This part is one side of a turnstile's heavy coil arm and the facing side of its light arm, 120° anticlockwise, and joins them round the hub. Radii are from the slewing axis, heights from the deck it stands on (radius 720).
- Heavy arm: 66.7 kN at radius 1,680, shared by two sides; tip 2,200. Between them lies a floor 176 wide, at heights 55 to 105. A coil bar sits at height 330, 104 from the centreline: six M10, 275 apart, from radius 790.
- Light arm: 26.7 kN at 1,555, shared alike; tip 2,075. Between its sides lies a keel 100 wide, at heights 20 to 80. A 25 wide strip slopes outward at 40° from height 167, 54 off the centreline: five M6, 250 apart, from radius 1,025. It carries 203 bores, their centres at height 89.
- 10 a year.

Both arms have their highest tension along the top at the root, so I want no weld across it. One 32 mm S355 plate makes both sides: flame cut, then rolled through 60° at the hub. The inside radius of 320 stretches the outer face by 16 / 336, about 5%, which this steel takes.

The heavy leg is 255 deep at its foot, radius 680. Both sides and the floor have 176 × 10⁶ mm⁴, so 66.7 kN m × 170.4 mm gives 65 N/mm².

The light leg is only 117 deep, because it must lie inside the bore. At radius 705, with the keel, it has 17.6 × 10⁶ mm⁴, and 22.7 kN m × 88.5 mm gives 114 N/mm², a third of yield. A square top corner would lie √(82² + 78²) = 113 from the bore's centre, outside its 101.5 radius, so the outer edges are bevelled. The first strip thread comes where the moment has fallen to 62%.

The steps in depth have 35 radii.

CAD program (build123d, mm):

```python
"""Left side plate."""

import math
from build123d import *

ARM_STEP = 120
DECK_Z = 605
DECK_T = 55
DECK_TOP = DECK_Z + DECK_T
ARM_W, SIDE_T, ARM_TOP, ARM_TIP = 240, 32, 990, 2200
SIDE_H = ARM_TOP - DECK_TOP
FOOT_R, FOOT_BLEND, ROOT_UNDER, TIP_UNDER, NOSE_H, UNDERCUT = 680, 35, 735, 752, 48, 190
HUB_BEND = 320
BAR_R0 = 745
BAR_L = 1465
BAR_PITCH = 275
BAR_SCREWS = 6
BAR_Y = (ARM_W - SIDE_T) / 2
BAR_HOLES = [BAR_L / 2 + (k - (BAR_SCREWS - 1) / 2) * BAR_PITCH for k in range(BAR_SCREWS)]
LIGHT_CHANNEL, LIGHT_TIP, LIGHT_FOOT_R, LIGHT_STEP_R = 100, 2075, 705, 390
LIGHT_W = LIGHT_CHANNEL + 2 * SIDE_T
LIGHT_UNDER = 50
LIGHT_H = 167
LIGHT_NOSE_H, LIGHT_UNDERCUT, LIGHT_LEAD = 32, 85, (90, 8)
LIGHT_LAND, LIGHT_SLOPE, RUN_OUT = 4, 40, 60
LIGHT_BEVELS = [(700, LIGHT_H, LIGHT_SLOPE), (810, LIGHT_UNDER, 150)]  # the walls' edges lie in a 203 bore: from where, at what height, tilt
STRIP_R0 = 730
STRIP_L = 1340
STRIP_W = 25
STRIP_PITCH, STRIP_SCREWS, STRIP_END, STRIP_TAP = 250, 5, 45, 12
STRIP_HOLES = [STRIP_L - STRIP_END - k * STRIP_PITCH for k in reversed(range(STRIP_SCREWS))]  # none near the root, where the edge has most tension
THREAD = {4: (0.7, 4.5), 5: (0.8, 5.5), 6: (1, 6.6), 8: (1.25, 9), 10: (1.5, 11), 12: (1.75, 13.5), 16: (2, 17.5), 20: (2.5, 22), 24: (3, 26), 30: (3.5, 33)}
TAP_DEPTH = {5: 12, 6: 14, 8: 20, 10: 24, 12: 25, 16: 26}
TAP_RUNOUT = 3  # pitches that the drill goes deeper
DOWN = (Align.CENTER, Align.CENTER, Align.MAX)


def turned(angle):
    return Rot(0, 0, angle)


def point(place, x=0, y=0, z=0):
    return (place * Pos(x, y, z)).position


def way(place, x=0, y=0, z=0):
    return point(place, x, y, z) - place.position


STRIP_SEATS = {s: Pos(STRIP_R0, s * (LIGHT_CHANNEL / 2 + LIGHT_LAND), LIGHT_H) * Rot(-s * LIGHT_SLOPE, 0, 0) * Pos(0, s * STRIP_W / 2) for s in (1, -1)}


def bore(d, depth):
    Cylinder(d / 2, depth, align=DOWN, mode=Mode.SUBTRACT)


def tap(d, depth=None):
    """A blind coarse thread."""
    pitch, depth = THREAD[d][0], depth or TAP_DEPTH[d]
    bore(d, depth)
    bore(d - pitch, depth + TAP_RUNOUT * pitch)


def bend_start(width, other_width):
    """How far out along an arm its side leaves the bend that joins it to the next arm."""
    step = math.radians(ARM_STEP)
    return (other_width / 2 + HUB_BEND + (width / 2 + HUB_BEND) * math.cos(step)) / math.sin(step)


def bay_outline(next_w, next_tip, wall=0):
    """The open bay between a heavy arm along +x and the next arm, seen from above; with a wall, the side plate too."""
    other, near, far = turned(ARM_STEP), ARM_W / 2 - wall, wall - next_w / 2
    a, b = (bend_start(ARM_W, next_w), near), point(other, bend_start(next_w, ARM_W), far)
    with BuildSketch() as bay:
        with BuildLine():
            TangentArc(a, b, tangent=(-1, 0))
            Polyline(b, point(other, next_tip, far), point(other, next_tip, -ARM_W), (ARM_TIP, ARM_W), (ARM_TIP, near), a)
        make_face()
    return bay.sketch


def heavy_offcut():
    """What is cut away under a heavy arm, seen from the side."""
    root, heel = (FOOT_R, ROOT_UNDER - DECK_TOP), (ARM_TIP - UNDERCUT, TIP_UNDER - DECK_TOP)
    with BuildSketch() as profile:
        Polygon((FOOT_R, 0), (ARM_TIP, 0), (ARM_TIP, SIDE_H - NOSE_H), heel, root, align=None)
        fillet(profile.vertices().sort_by_distance(root)[0], FOOT_BLEND)
    return profile.sketch


def light_offcut():
    """What is cut away under and over the light arm, seen from the side."""
    root, step = (LIGHT_FOOT_R, LIGHT_UNDER), (LIGHT_STEP_R, LIGHT_H)
    with BuildSketch() as profile:
        Polygon((LIGHT_FOOT_R, 0), (LIGHT_TIP, 0), (LIGHT_TIP, LIGHT_H - LIGHT_NOSE_H), (LIGHT_TIP - LIGHT_UNDERCUT, LIGHT_UNDER), root, align=None)
        with Locations(step):
            Rectangle(LIGHT_TIP - LIGHT_STEP_R, SIDE_H, align=(Align.MIN, Align.MIN))
        fillet([profile.vertices().sort_by_distance(corner)[0] for corner in (root, step)], FOOT_BLEND)
    return profile.sketch


def bent_side(next_w, next_tip):
    """One plate, bent at the hub, is a side of two neighbouring arms."""
    extrude(bay_outline(next_w, next_tip, SIDE_T), amount=SIDE_H, dir=(0, 0, 1))
    extrude(bay_outline(next_w, next_tip), amount=SIDE_H, dir=(0, 0, 1), mode=Mode.SUBTRACT)


def light_edges(side):
    """The planes of the upper and the lower bevel of the light arm's wall: x runs along the edge, z points out of the metal."""
    return [Pos(r, side * (LIGHT_CHANNEL / 2 + LIGHT_LAND), z) * Rot(-side * tilt, 0, 0) for r, z, tilt in LIGHT_BEVELS]


def edge_bevel(leg, edge, width):
    """Milled out to the arm's tip; toward the hub the cutter leaves sideways, by the bevel's width."""
    run_out = way(leg * edge, x=-RUN_OUT) + way(leg, y=width)
    with BuildSketch(Plane(leg * edge * Plane.YZ.location)) as cutter:
        Rectangle(4 * SIDE_T, SIDE_T, align=(Align.CENTER, Align.MIN))
    extrude(cutter.sketch, amount=ARM_TIP, mode=Mode.SUBTRACT)
    extrude(cutter.sketch, amount=run_out.length, dir=run_out.normalized(), mode=Mode.SUBTRACT)


def heavy_leg(angle, side):
    """Outline and threads of a heavy arm's side."""
    extrude(Plane.XZ.rotated((0, 0, angle)) * heavy_offcut(), amount=ARM_W, both=True, mode=Mode.SUBTRACT)
    with Locations(turned(angle)), Locations(*[(BAR_R0 + x, side * BAR_Y, SIDE_H) for x in BAR_HOLES]):
        tap(10)


def light_leg():
    """Outline, bevels, lead-in and threads of the light arm's left wall."""
    leg, y, (lead_l, lead_w) = turned(ARM_STEP), -LIGHT_W / 2, LIGHT_LEAD
    extrude(Plane.XZ.rotated((0, 0, ARM_STEP)) * light_offcut(), amount=LIGHT_W, both=True, mode=Mode.SUBTRACT)
    for edge in light_edges(-1):
        edge_bevel(leg, edge, LIGHT_LAND - SIDE_T)
    with BuildSketch(Plane(leg)) as lead_in:
        Polygon((LIGHT_TIP - lead_l, y), (LIGHT_TIP + lead_l, y - lead_w), (LIGHT_TIP + lead_l, y + 2 * lead_w), align=None)
    extrude(lead_in.sketch, amount=SIDE_H, mode=Mode.SUBTRACT)
    with Locations(leg * STRIP_SEATS[-1]), Locations(*[(x, 0) for x in STRIP_HOLES]):
        tap(6, STRIP_TAP)


with BuildPart() as plate:
    bent_side(LIGHT_W, LIGHT_TIP)
    heavy_leg(0, 1)
    light_leg()

result = plate.part
```
